An infrared ranger is screwed to a small plate, and the plate needs a foot that ties it to a rover's deck. You are designing that foot.

Datum: the deck's face and the back of the plate, on the bracket's centre line; sizes in mm. The deck has two M2.5 clearance holes, 29 apart and 5.4 behind the plate. The plate has four M2 threads at 9.5 and 14 either side of the centre, 6 from the deck; the screws are 3 long. Two nuts, 5 across flats, sit on the plate's back at 18.5 either side, 12 from the deck, and must stay free.

Students press on the ranger: 50 N towards the deck or away from it, 19.5 in front of the plate's back. Some brackets stand on the deck and some hang under it. Dry rooms. 480 a year.

A press away from the deck is the worst: it bends the foot at its two screws with 50 x 24.9 = 1245 N mm. Of 36 mm width 30.6 is left there, and in 1 mm sheet that has 5.1 mm³, so the stress can reach 244 MPa. Aluminium 5052 of this thickness would yield near 190. S355 holds, and the part stays 1 mm thin, which leaves 2 mm of each M2 screw for the plate.

It is a laser-cut strip with one bend of 1 mm inside radius. The upright is 9 mm high and so ends just below the nuts' corners. The foot is 9 mm deep, with its two 2.7 mm holes clear of the bend and far enough back for the screw heads to pass those in the upright.

The angle is symmetrical, so it can stand or hang. Bare steel would rust, so it is painted.

CAD program (FreeCAD, mm):

```python
"""Ranger angle."""

import math

import FreeCAD as App
import Part
from FreeCAD import Vector

CLEAR = {2: 2.2, 2.5: 2.7, 3: 3.4, 4: 4.5, 5: 5.5, 6: 6.2, 8: 8.2, 12: 12.2}
ANGLE_W, ANGLE_T, ANGLE_R, ANGLE_H, ANGLE_FOOT = 36, 1, 1, 9, 9
FOOT_HOLE = (14.5, -5.4)
ANGLE_SCREWS_X, ANGLE_SCREW_Z = (-14, -9.5, 9.5, 14), 6
BOTH = (1, -1)


def at(y, z):
    """A point of the section, on the angle's left end."""
    return Vector(-ANGLE_W / 2, y, z)


# Both bend radii share one centre, at (-bend, bend)
bend = ANGLE_R + ANGLE_T
k = math.sqrt(0.5)
inner_mid = at(-bend + ANGLE_R * k, bend - ANGLE_R * k)
outer_mid = at(-bend + bend * k, bend - bend * k)

section = Part.Wire([
    Part.LineSegment(at(0, bend), at(0, ANGLE_H)).toShape(),
    Part.LineSegment(at(0, ANGLE_H), at(-ANGLE_T, ANGLE_H)).toShape(),
    Part.LineSegment(at(-ANGLE_T, ANGLE_H), at(-ANGLE_T, bend)).toShape(),
    Part.Arc(at(-ANGLE_T, bend), inner_mid, at(-bend, ANGLE_T)).toShape(),
    Part.LineSegment(at(-bend, ANGLE_T), at(-ANGLE_FOOT, ANGLE_T)).toShape(),
    Part.LineSegment(at(-ANGLE_FOOT, ANGLE_T), at(-ANGLE_FOOT, 0)).toShape(),
    Part.LineSegment(at(-ANGLE_FOOT, 0), at(-bend, 0)).toShape(),
    Part.Arc(at(-bend, 0), outer_mid, at(0, bend)).toShape(),
])
part = Part.Face(section).extrude(Vector(ANGLE_W, 0, 0))

holes = [
    Part.makeCylinder(CLEAR[2.5] / 2, ANGLE_T, Vector(s * FOOT_HOLE[0], FOOT_HOLE[1], 0))
    for s in BOTH
]
holes += [
    Part.makeCylinder(CLEAR[2] / 2, ANGLE_T, Vector(x, 0, ANGLE_SCREW_Z), Vector(0, -1, 0))
    for x in ANGLE_SCREWS_X
]
part = part.cut(holes)

result = part
Part.show(result)
```
